Four posts hold up and hold down the sheet-metal hood of a control cabinet; that makes 160 a year. Each stands on a 6.35 mm plate with a 5.5 mm hole, fixed by an M5 × 16 screw from below. The underside of the hood's roof is 267.6 mm above that plate. The roof is 1.5 mm steel with a 5.5 mm hole on the same axis, and an M5 × 12 screw goes in from above.

Electrical units stand close by: up to 160 mm above the plate, only a circle of 16 mm diameter round the axis is free. Higher up there are only cables, which can be pushed aside. The roof has a 258 mm opening, whose edge passes 6 mm from the post's axis; its lid comes off before the top screws are undone. Someone may lean on the hood with 500 N. The top screw is undone whenever the hood comes off, and the post must not turn with it. Dry indoor air.

The post is a distance piece with a thread at each end, so it is sawn from bar and tapped in a jig, with nothing turned.

Hexagon bar lets a spanner hold the post while either screw is tightened or undone. The spanner's jaws are about 25 mm wide and don't fit between the units, so the lower screw is tightened before these are mounted. For the upper screw the spanner goes in through the roof's opening and grips the post above them. At 11.1 mm across flats it measures 12.8 mm over its corners and fits the 16 mm circle. That leaves about 3 mm of metal round the M5 thread.

Aluminium 6061-T6 is strong enough. A pinned post of this section, 267.6 mm long, buckles at about 8.7 kN, so even one post alone carries the 500 N.

Both ends have 12 mm of thread. The lower screw enters 9.7 mm and the upper one 10.5 mm, so neither bottoms before it clamps. The length equals the gap, so the roof is drawn down flat and not bent.

The model, in build123d:

```python
"""Cabinet post."""

import math
from build123d import *

PITCH = {3: 0.5, 4: 0.7, 5: 0.8, 6: 1}
RUN_OUT = 3  # pitches that a blind hole is drilled past its thread
SHEET = 1.52
WALL_H = 217
SHOULDER = 58
SHOULDER_ANGLE = 45
SLOPE = math.radians(SHOULDER_ANGLE)
ROOF_Z = WALL_H + SHOULDER * math.tan(SLOPE) - SHEET * math.cos(SLOPE)
TRAY_T = 6.35
POST_FLATS, POST_L, POST_THREAD = 11.112, ROOF_Z - TRAY_T, 12  # four M5 screws hold the hood's roof down on these posts
FLIP = Rot(180, 0, 0)


def tapped(d, depth):
    """A blind metric thread under each current location, with its drilled run-out."""
    Hole(d / 2, depth)
    Hole((d - PITCH[d]) / 2, depth + RUN_OUT * PITCH[d])


with BuildPart() as part:
    with BuildSketch():
        RegularPolygon(POST_FLATS / 2, 6, major_radius=False)
    extrude(amount=POST_L)
    with Locations(FLIP, (0, 0, POST_L)):
        tapped(5, POST_THREAD)

result = part.part
```
